We need the body of a two-jaw air gripper, 400 a year. It guides the jaws, contains both cylinders and bolts to the machine.

Datum: middle of the mounting face, x along the travel, z up. Lane A is at y = -39.25; lane B is A turned 180° about z. In lane A:
- A 63 mm piston at z = 43 runs between stops at x = -2 and 120. A cap and 65 mm DIN 472 circlip close the +x end.
- Its 20 mm rod passes a 28 x 5 seal and a 32 x 5.8 guide ring to an upright 23.5 wide, which travels from x = -16.5 to -116.5.
- The T-shaped jaw, 148 long, has a 24.4 neck and a 42.5 foot between z = 83.5 and 106.

A 42 mm pinion turns at the centre on a 20 mm shaft, from z = 88 to 106. The shaft is pressed 22 mm into the body, and a 46 mm cover lies over the pinion, up to z = 119.5.

Mounting: x = ±50 and ±100, M10 from above or M12 from below, with 15 mm centring sleeves 3 mm deep in the base. Size 8 proximity switches slide into T-grooves in the long sides. A stroke reducer bolts to the +x end with four M6 screws, at y = ±65, z = 74.5 and at y = 0, z = 29.5 and 87.5. Air: G1/8, 8 bar. One jaw may pull up with 9,000 N. Room: 300 x 175 x 125 mm.

Jaw slots and bores all run lengthwise, so I start from a solid 6061-T6 extrusion with rough T-slots. It is sawn, milled on six sides, drilled, honed and hard anodised. It has no casting pores to leak at 8 bar, and 400 a year would hardly pay for a casting die.

The block is 271 x 154 x 120 mm. That leaves 15.5 mm between the bores and 9 mm between bore and slot. The lips over the jaws' feet are 14 mm thick, to take the 9,000 N pull.

Each cylinder steps down from a 65 mm mouth to a 64 mm cap seat and the 63 mm bore, over 15° ramps that let the seals slide in uncut. The seats for guide ring and rod seal follow in the same line.

Air runs through a 9 mm duct drilled from both ends, slanted feeds and two forks drilled through the base ports. The mounting holes have a 10.5 mm core: it takes the M12 thread from below and clears an M10 screw from above.

The model, in FreeCAD:

```python
"""Housing."""

import FreeCAD as App
import Part
from FreeCAD import Vector
from math import cos, radians, sin, sqrt, tan

STROKE = 100
LEAD_IN = 0.5
EDGE_BREAK = 0.3
REAM_STOCK, REAM_ROOM = 0.2, 0.6
DRILL_POINT, JIG_POINT = 140, 118
LENGTH, WIDTH, HEIGHT = 271, 154, 120
END_BOW, CORNER_R, TOP_EDGE_R = 500, 1.5, 1
LANE_PITCH = 78.5
LANE = LANE_PITCH / 2
NECK_W, SLOT_W = 24.5, 43.5
SLOT_FLOOR, SLOT_ROOF = 83.5, 106
POCKET_FLOOR = 30.5
POCKET_END, POCKET_R = -16, 10.5
M5 = (5, 0.8, 4.2)
M6 = (6, 1, 5)
M12 = (12, 1.75, 10.5)  # class 7H, so that its core is also the fine clearance hole of ISO 273 for M10
M10_FINE = (10, 1, 9)
G18 = (9.728, 0.907, 8.8)  # G1/8 to ISO 228
SLEEVE_D = 15
SLEEVE_L = 6
SLEEVE_SEAT = SLEEVE_L / 2
MOUNT_PITCH = 50
MOUNT_XS = [k * MOUNT_PITCH for k in (-2, -1, 1, 2)]
MOUNT_BORE_D = 17
MOUNT_BORE_DEPTH, MOUNT_THREAD = 50, 24
BORE, MOUTH, AXIS_Z = 63, 65, 43
CAP_SEAT_D, BORE_RAMP_AT, RAMP_ANGLE = 64, 116, 15
ANODIC_ROOM = 0.05  # the bores are cut so much larger; the layer takes back 0.03 and leaves them in H8
CAP_FACE = 126
CLIP_GROOVE_D, CLIP_GROOVE_W = 68, 2.65  # its groove, to DIN 472
CLIP_WALL = CAP_FACE + CLIP_GROOVE_W
CAP_RIM = 6
CAP_SEAT = CAP_FACE - CAP_RIM
CAP_RAMP_L = (MOUTH - CAP_SEAT_D) / 2 / tan(radians(RAMP_ANGLE))
BORE_RAMP_L = (CAP_SEAT_D - BORE) / 2 / tan(radians(RAMP_ANGLE))
PISTON_L = 20
PAD_T = 3
PAD_RECESS = 2
PAD_PROUD = PAD_T - PAD_RECESS
PISTON_AT = CAP_SEAT - PAD_PROUD - PISTON_L
BORE_FLOOR = PISTON_AT - PAD_PROUD - STROKE
ROD_HOLE = 23
ROD_SEAL_D = 28
ROD_SEAL_ROOM = 5.5
BUSH_D = 32
BUSH_SEAT = 6
BEAD_GROOVE_D, BEAD_GROOVE_W = 33, 2.2
BUSH_AT = BORE_FLOOR - BUSH_SEAT
ROD_SEAL_AT = BUSH_AT - ROD_SEAL_ROOM
PINION_W = 16
HUB_H = 0.9
PINION_FLOAT = 0.15
SHAFT_D = 20
SHAFT_SEAT = 22
PINION_L = PINION_W + 2 * HUB_H
CHAMBER_FLOOR = SLOT_ROOF - PINION_L - 2 * PINION_FLOAT
CHAMBER_D = 46
GREASE_X = -28
GREASE_GROOVE_D, GREASE_GROOVE_Z, GREASE_GROOVE_W = 58, 100, 4  # feeds the teeth and both guides
GREASE_THREAD = 8
GROOVE_MOUTH, GROOVE_W, GROOVE_DEPTH, GROOVE_LIP = 5.1, 6.5, 4.5, 1.5
GROOVE_START, GROOVE_ENTRY_D, GROOVE_OFF_AXIS = -55, 7, 15
GROOVES = [(1, AXIS_Z - GROOVE_OFF_AXIS), (-1, AXIS_Z - GROOVE_OFF_AXIS), (-1, AXIS_Z + GROOVE_OFF_AXIS)]  # lane, height
DUCT_D = M10_FINE[2]
DUCT_Y, DUCT_Z = 65, 11
DUCT_END = 5.3
DUCT_THREAD = 8.5
WAY_D = 3.2  # the drillings that enter the cylinders
CLOSE_PORT_Z, OPEN_PORT_Z = 13, 73  # both ports are in the middle of the far side
PORT_THREAD, PORT_DEPTHS = 8, (14, 11)  # lower and upper port
RECESS_D, RECESS, BASE_PORT_DEPTH = 15, 3, 14  # a spare port's plug seals on the floor of a recess; its head, 2.5 high, stays 0.5 inside the base
CROSS_PLUG, FEED_PLUG = (4, 4), (6, 5.5)  # ball expanders: diameter, length
PLUG_SUNK = 0.3
FEED_X, FEED_MOUTH = 120, 118  # where a feed starts on the far side, and where its air enters the cap seat
FEED_D = 5.3  # the long feed is under 14 diameters deep
FEEDS = [(1, 10, 14, 72, 73), (-1, 7, 20, 24, 19)]  # lane, height of the start, rise in degrees, length to the fork (A) or cap seat (B), depth at FEED_D
BASE_PORT_XS = [FEED_MOUTH, 0]  # close and open, on the centreline; two drillings fork from the floor of each
FORK_ANGLE = 90 - DRILL_POINT / 2  # each leg starts square to the cone that the port's drill leaves
FORK_Z, FORK_L = 9, 40  # the height at which the legs' axes cross, and their length from the base
CROSS_DEPTH = 8  # the plugged drilling between the ports ends in bore B: no drill here reaches on through the web, so a fork joins the bores
OPEN_WAY_END = 44  # the upper port's drilling runs into the crown of the bore of lane B
REDUCER_HOLES = [(-65, 74.5), (65, 74.5), (0, 87.5), (0, 29.5)]  # y, height
REDUCER_THREAD = 9


def end_x(y):
    """Where the bowed end face lies, y from the centreline."""
    return LENGTH / 2 - END_BOW + sqrt(END_BOW**2 - y**2)


def core_depth(thread, depth):
    """A blind thread is drilled two and a half pitches deeper."""
    return depth + 2.5 * thread[1]


def drilled(d, start, depth, point=DRILL_POINT):
    return [(d / 2, start), (d / 2, depth), (0, depth + d / 2 / tan(radians(point / 2)))]


def reamed(d, depth):
    return [(d / 2, 0), (d / 2, depth), *drilled(d - REAM_STOCK, depth, depth + REAM_ROOM)]


def tapped(thread, start, depth, core=None):
    d, _, drill = thread
    return [(d / 2, start), (d / 2, depth), *drilled(drill, depth, core or core_depth(thread, depth))]


def seat(d, depth, lead=EDGE_BREAK):
    return [(d / 2 + lead, 0), (d / 2, lead), (d / 2, depth)]


def polygon(points):
    return Part.Face(Part.makePolygon(points + points[:1]))


def half_section(points):
    """A turned outline, given as (radius, z)."""
    return polygon([Vector(-r, 0, z) for r, z in points])


def hole(at, into, outline, above=2):
    """The room of a stepped hole, given as (radius, depth); it starts above the face, to clear a slope."""
    radius, top = outline[0][0], outline[0][1] - above
    floor = [(0, outline[-1][1])] if outline[-1][0] else []
    if outline[1][0] == radius:
        outline = outline[1:]
    section = half_section([(0, top), (radius, top), *outline, *floor])
    room = section.revolve(Vector(0, 0, 0), Vector(0, 0, 1), 360)
    room.Placement = App.Placement(at, App.Rotation(Vector(0, 0, 1), into))
    return room


def rounded_box(size, centre, axis):
    """A box with the edges along one axis rounded to the pocket's radius."""
    box = Part.makeBox(size.x, size.y, size.z, centre - size * 0.5)
    return box.makeFillet(POCKET_R, [e for e in box.Edges if abs(e.Curve.Direction.dot(axis)) > 0.5])


def feed_line(lane, height, rise, length):
    """Start and direction of the drilling that leads from the far side, through the duct, toward a cap chamber."""
    start = Vector(lane * FEED_X, WIDTH / 2, height)
    way = Vector(lane * (FEED_MOUTH - FEED_X) / length, -cos(radians(rise)), sin(radians(rise)))
    return start, way.normalize()


def fork_line(x, lane):
    """Start in the base and direction of the drilling that leans from a base port toward a lane."""
    lean = lane * radians(FORK_ANGLE)
    return Vector(x, FORK_Z * tan(lean), 0), Vector(0, -sin(lean), cos(lean))


def feed_seat(rise):
    """Depth of a feed plug's seat: the plug lies wholly below the side face."""
    return FEED_PLUG[1] + PLUG_SUNK + FEED_PLUG[0] / 2 * tan(radians(rise))


def t_section(neck, foot, bottom, shoulder, top):
    """Corners of a T that stands on its foot, as (y, z)."""
    half = [(foot / 2, bottom), (foot / 2, shoulder), (neck / 2, shoulder), (neck / 2, top)]
    return half + [(-y, z) for y, z in reversed(half)]


side, corner = WIDTH / 2, end_x(WIDTH / 2)
plan = Part.Wire([
    Part.LineSegment(Vector(-corner, -side, 0), Vector(corner, -side, 0)).toShape(),
    Part.Arc(Vector(corner, -side, 0), Vector(LENGTH / 2, 0, 0), Vector(corner, side, 0)).toShape(),
    Part.LineSegment(Vector(corner, side, 0), Vector(-corner, side, 0)).toShape(),
    Part.Arc(Vector(-corner, side, 0), Vector(-LENGTH / 2, 0, 0), Vector(-corner, -side, 0)).toShape(),
])
housing = Part.Face(plan).extrude(Vector(0, 0, HEIGHT))
housing = housing.makeFillet(CORNER_R, [e for e in housing.Edges if e.BoundBox.ZLength > HEIGHT / 2])
housing = housing.makeFillet(TOP_EDGE_R, [e for e in housing.Edges if e.CenterOfMass.z > HEIGHT - 0.01])

# Guides
slot = t_section(NECK_W, SLOT_W, SLOT_FLOOR, SLOT_ROOF, HEIGHT + 1)
bevel = [(0, HEIGHT - EDGE_BREAK - NECK_W / 2), (NECK_W / 2 + EDGE_BREAK + 1, HEIGHT + 1), (-NECK_W / 2 - EDGE_BREAK - 1, HEIGHT + 1)]
for lane_y in (-LANE, LANE):
    for outline in (slot, bevel):
        section = polygon([Vector(-LENGTH, lane_y + y, z) for y, z in outline])
        housing = housing.cut(section.extrude(Vector(2 * LENGTH, 0, 0)))

for lane in (1, -1):
    # Driver pocket; its end is squared out for the driver
    housing = housing.cut(rounded_box(
        Vector(LENGTH, NECK_W, SLOT_FLOOR - POCKET_FLOOR),
        Vector(lane * (POCKET_END - LENGTH / 2), -lane * LANE, (POCKET_FLOOR + SLOT_FLOOR) / 2),
        Vector(0, 0, 1)))
    housing = housing.cut(rounded_box(
        Vector(POCKET_R, NECK_W, SLOT_ROOF - POCKET_FLOOR),
        Vector(lane * (POCKET_END - POCKET_R / 2), -lane * LANE, (POCKET_FLOOR + SLOT_ROOF) / 2),
        Vector(1, 0, 0)))
    housing = housing.removeSplitter()

    # Cylinder: circlip groove, ramp, cap seat, ramp, bore, bush seat, seal seat and rod hole
    steps = [(MOUTH, LENGTH / 2), (MOUTH, CLIP_WALL), (CLIP_GROOVE_D, CLIP_WALL), (CLIP_GROOVE_D, CAP_FACE),
             (MOUTH, CAP_FACE), (CAP_SEAT_D, CAP_FACE - CAP_RAMP_L), (CAP_SEAT_D, BORE_RAMP_AT), (BORE, BORE_RAMP_AT - BORE_RAMP_L), (BORE, BORE_FLOOR),
             (BUSH_D + 2 * LEAD_IN, BORE_FLOOR), (BUSH_D, BORE_FLOOR - LEAD_IN),
             (BUSH_D, BUSH_AT + BEAD_GROOVE_W), (BEAD_GROOVE_D, BUSH_AT + BEAD_GROOVE_W), (BEAD_GROOVE_D, BUSH_AT),
             (ROD_SEAL_D + 2 * LEAD_IN, BUSH_AT), (ROD_SEAL_D, BUSH_AT - LEAD_IN), (ROD_SEAL_D, ROD_SEAL_AT)]
    steps = [(d + ANODIC_ROOM, x) for d, x in steps] + [(ROD_HOLE, ROD_SEAL_AT), (ROD_HOLE, POCKET_END - POCKET_R / 2)]
    housing = housing.cut(hole(Vector(0, -lane * LANE, AXIS_Z), Vector(-lane, 0, 0), [(d / 2, -x) for d, x in steps]))

# Pinion chamber, shaft seat and grease way
chamber, groove = HEIGHT - CHAMBER_FLOOR, HEIGHT - GREASE_GROOVE_Z
housing = housing.cut(hole(Vector(0, 0, HEIGHT), Vector(0, 0, -1), seat(CHAMBER_D, chamber)))
housing = housing.cut(hole(Vector(0, 0, CHAMBER_FLOOR), Vector(0, 0, -1), seat(SHAFT_D, SHAFT_SEAT, LEAD_IN)))
housing = housing.cut(Part.makeCylinder(GREASE_GROOVE_D / 2, GREASE_GROOVE_W, Vector(0, 0, GREASE_GROOVE_Z)))
housing = housing.cut(hole(Vector(GREASE_X, 0, HEIGHT), Vector(0, 0, -1), tapped(M5, 0, GREASE_THREAD, groove - GREASE_GROOVE_W / 2)))

# Mounting holes
for x in MOUNT_XS:
    housing = housing.cut(hole(Vector(x, 0, HEIGHT), Vector(0, 0, -1), seat(MOUNT_BORE_D, MOUNT_BORE_DEPTH)))
    housing = housing.cut(hole(Vector(x, 0, 0), Vector(0, 0, 1), seat(SLEEVE_D, SLEEVE_SEAT) + tapped(M12, SLEEVE_SEAT, MOUNT_THREAD, HEIGHT - MOUNT_BORE_DEPTH + 1)))
for y, z in REDUCER_HOLES:
    housing = housing.cut(hole(Vector(end_x(y), y, z), Vector(-1, 0, 0), tapped(M6, 0, REDUCER_THREAD)))

# Switch grooves, each with a round entry
for lane, z in GROOVES:
    outline = t_section(GROOVE_MOUTH, GROOVE_W, -GROOVE_DEPTH, -GROOVE_LIP, 1)
    section = polygon([Vector(lane * GROOVE_START, -lane * (side + out), z + up) for up, out in outline])
    housing = housing.cut(section.extrude(Vector(lane * LENGTH, 0, 0)))
    entry = Vector(lane * GROOVE_START, -lane * (side + 1), z)
    housing = housing.cut(Part.makeCylinder(GROOVE_ENTRY_D / 2, GROOVE_DEPTH + 1, entry, Vector(0, lane, 0)))

# Closing circuit: lower port, duct, and a feed for each cap chamber; the short one narrows into its cap seat, the long one ends in a fork
half_duct = [(M10_FINE[0] / 2, 0), (M10_FINE[0] / 2, DUCT_THREAD), *drilled(DUCT_D, DUCT_THREAD, end_x(DUCT_Y) - DUCT_END, JIG_POINT)]
for lane, height, rise, length, step in FEEDS:
    housing = housing.cut(hole(Vector(lane * end_x(DUCT_Y), DUCT_Y, DUCT_Z), Vector(-lane, 0, 0), half_duct))
    start, way = feed_line(lane, height, rise, length)
    seat_floor = [(FEED_PLUG[0] / 2, 0), (FEED_PLUG[0] / 2, feed_seat(rise))]
    for outline in (seat_floor, drilled(FEED_D, 0, step, JIG_POINT)):
        housing = housing.cut(hole(start, way, outline, above=FEED_D))
    if step < length:
        housing = housing.cut(hole(start, way, drilled(WAY_D, 0, length + WAY_D, JIG_POINT)))

# Opening circuit: the upper port's way and the plugged drilling, both into rod chamber B
housing = housing.cut(hole(Vector(0, side, OPEN_PORT_Z), Vector(0, -1, 0), drilled(WAY_D, 0, side - OPEN_WAY_END)))
for outline in (reamed(CROSS_PLUG[0], CROSS_PLUG[1] + PLUG_SUNK), drilled(WAY_D, 0, CROSS_DEPTH, JIG_POINT)):
    housing = housing.cut(hole(Vector(0, side, AXIS_Z), Vector(0, -1, 0), outline))

# G1/8 ports
for z, depth in zip((CLOSE_PORT_Z, OPEN_PORT_Z), PORT_DEPTHS):
    housing = housing.cut(hole(Vector(0, side, z), Vector(0, -1, 0), tapped(G18, 0, PORT_THREAD, depth)))
spare_port = [(RECESS_D / 2, 0), (RECESS_D / 2, RECESS), *tapped(G18, RECESS, RECESS + PORT_THREAD, BASE_PORT_DEPTH)]
for x in BASE_PORT_XS:
    housing = housing.cut(hole(Vector(x, 0, 0), Vector(0, 0, 1), spare_port))
    # Its fork joins the long feed to cap chamber A, or one rod chamber to the other
    for lane in (1, -1):
        housing = housing.cut(hole(*fork_line(x, lane), drilled(WAY_D, 0, FORK_L, JIG_POINT)))

result = housing.removeSplitter()
Part.show(result)
```
